Inspectors look through this part at three screw terminals on a switchboard transformer; fitters pull it off by hand once the seal is cut. Measured from the centre of the case's top, on which it stands, the terminal deck is 58.5 x 38 mm, with a conical pip on each end at z = 1.8 that stands 0.45 mm proud, and two ears 2.6 x 4.8 mm at (±7.6, 7) with holes for the sealing wire at z = 13.4, 1.3 mm across. Each ear rises from the middle of a barrier, 2.6 x 14 mm and up to z = 10.6; ears and barriers are measured at their foot, z = 2.2, and taper by 1° a side. Open screw heads reach z = 11.1; wires of up to 4 mm² leave at x = ±19 to front and rear and at x = 0 to the rear, and the middle screw, at (0, 7), is live at 660 V and must be screened from the sealing wire. It is used indoors, 60,000 a year.

It has to be clear, flame-retardant and springy enough to click, which points to polycarbonate, injection moulded in a polished tool.

The outside is 62 x 41 x 12.6 mm. The roof is 1.2 mm thick, so its underside is at 11.4 mm and clears the open screws by 0.3 mm. The roof's slots let the ears through. The lower edge of their holes is at 12.75 mm, just above the roof, so a wire through them stops the cover lifting.

The end walls are 1.6 mm thick and spring over the pips into dimples 0.25 mm deep. Such shallow dimples strip off the core without slides. The pull-off force is to be tested.

Five arched notches, 8 mm wide and 7.4 mm high, open downwards, so the cover drops over wires already in place. Two skirts hang 7 mm from the roof beside the live screw and lengthen the air path to the sealing wire.

The part in FreeCAD (millimetres):

```python
"""Cover."""

import math

import FreeCAD as App
import Part
from FreeCAD import Vector

DRAFT, THIN_DRAFT = 1, 0.6
SLOPE = math.tan(math.radians(DRAFT))
PLAY = 0.2
INSIDE_R = 0.5
COVER_W, COVER_D, COVER_H, COVER_T, COVER_R = 62, 41, 12.6, 1.2, 1.6
NOTCH_W, NOTCH_H = 8, 7.4
END_T = 1.6
SKIRT_T = 1.1
SKIRT_H = 7
PIP_R = 1.4
PIP_TIP = 0.3
PIP_H = 0.6
PIP_Z = 1.8
DIMPLE = 0.25
POST_X = 7.6
POST_Y = 7
POST_T = 2.6
POST_L = 14
EAR_L = 4.8
TERMINAL_X = 19


def rounded_rectangle(width, depth, corner, z):
    """A centred wire with round corners at height z."""
    x, y = width / 2, depth / 2
    cx, cy = x - corner, y - corner
    up = Vector(0, 0, 1)
    return Part.Wire([
        Part.makeCircle(corner, Vector(cx, cy, z), up, 0, 90),
        Part.makeLine(Vector(cx, y, z), Vector(-cx, y, z)),
        Part.makeCircle(corner, Vector(-cx, cy, z), up, 90, 180),
        Part.makeLine(Vector(-x, cy, z), Vector(-x, -cy, z)),
        Part.makeCircle(corner, Vector(-cx, -cy, z), up, 180, 270),
        Part.makeLine(Vector(-cx, -y, z), Vector(cx, -y, z)),
        Part.makeCircle(corner, Vector(cx, -cy, z), up, 270, 360),
        Part.makeLine(Vector(x, -cy, z), Vector(x, cy, z)),
    ])


def hood(width, depth, corner, height, edge):
    """A drafted block with round corners and a rounded top edge."""
    inset = SLOPE * height
    bottom = rounded_rectangle(width, depth, corner, 0)
    top = rounded_rectangle(width - 2 * inset, depth - 2 * inset, corner - inset, height)
    block = Part.makeLoft([bottom, top], True, True)
    return block.makeFillet(edge, [e for e in block.Edges if e.CenterOfMass.z > height - 0.01])


def pips(depth):
    """Two flat cones that reach so far into the cover's end walls, which click over them."""
    x = COVER_W / 2 - END_T - SLOPE * PIP_Z + depth - PIP_H
    return [
        Part.makeCone(PIP_R, PIP_TIP, PIP_H, Vector(side * x, 0, PIP_Z), Vector(side, 0, 0))
        for side in (1, -1)
    ]


def notch(x, way):
    """A drafted wire notch with a round top, from the middle out to the front (-1) or back (1)."""
    low, high = NOTCH_W / 2, NOTCH_W / 2 - SLOPE * NOTCH_H
    outline = Part.makePolygon([
        Vector(-low, 0, 0),
        Vector(low, 0, 0),
        Vector(high, 0, NOTCH_H),
        Vector(-high, 0, NOTCH_H),
        Vector(-low, 0, 0),
    ])
    block = Part.Face(outline).extrude(Vector(0, way * COVER_D, 0))
    corners = [e for e in block.Edges if e.CenterOfMass.z > NOTCH_H - 0.01 and abs(e.CenterOfMass.x) > 1]
    return block.makeFillet(NOTCH_W / 2 - PLAY, corners).translated(Vector(x, 0, 0))


def rectangle(width, depth, x, y, z):
    """A wire centred on x, y at height z."""
    return Part.makePolygon([
        Vector(x - width / 2, y - depth / 2, z),
        Vector(x + width / 2, y - depth / 2, z),
        Vector(x + width / 2, y + depth / 2, z),
        Vector(x - width / 2, y + depth / 2, z),
        Vector(x - width / 2, y - depth / 2, z),
    ])


cover = hood(COVER_W, COVER_D, COVER_R, COVER_H, COVER_T)
cover = cover.cut(hood(COVER_W - 2 * END_T, COVER_D - 2 * COVER_T, INSIDE_R + PLAY, COVER_H - COVER_T, 0.3))

# Wire notches
for places, way in ([-TERMINAL_X, TERMINAL_X], -1), ([-TERMINAL_X, 0, TERMINAL_X], 1):
    for x in places:
        cover = cover.cut(notch(x, way))

for x in (-POST_X, POST_X):
    corner = Vector(x - POST_T / 2, POST_Y - (EAR_L + PLAY) / 2, COVER_H - 1.5 * COVER_T)
    cover = cover.cut(Part.makeBox(POST_T, EAR_L + PLAY, 3 * COVER_T, corner))

for pip in pips(DIMPLE):
    cover = cover.cut(pip)

# Skirts that put 8 of air between the live screw and the sealing wire
skirt_x = (2 * POST_X - POST_T - SKIRT_T) / 2
skirt_z = COVER_H - COVER_T
inset = SKIRT_H * math.tan(math.radians(THIN_DRAFT))
skirts = []
for x in (-skirt_x, skirt_x):
    top = rectangle(SKIRT_T, POST_L, x, POST_Y, skirt_z)
    bottom = rectangle(SKIRT_T - 2 * inset, POST_L - 2 * inset, x, POST_Y, skirt_z - SKIRT_H)
    skirts.append(Part.makeLoft([bottom, top], True, True))

result = cover.multiFuse(skirts).removeSplitter()
Part.show(result)
```
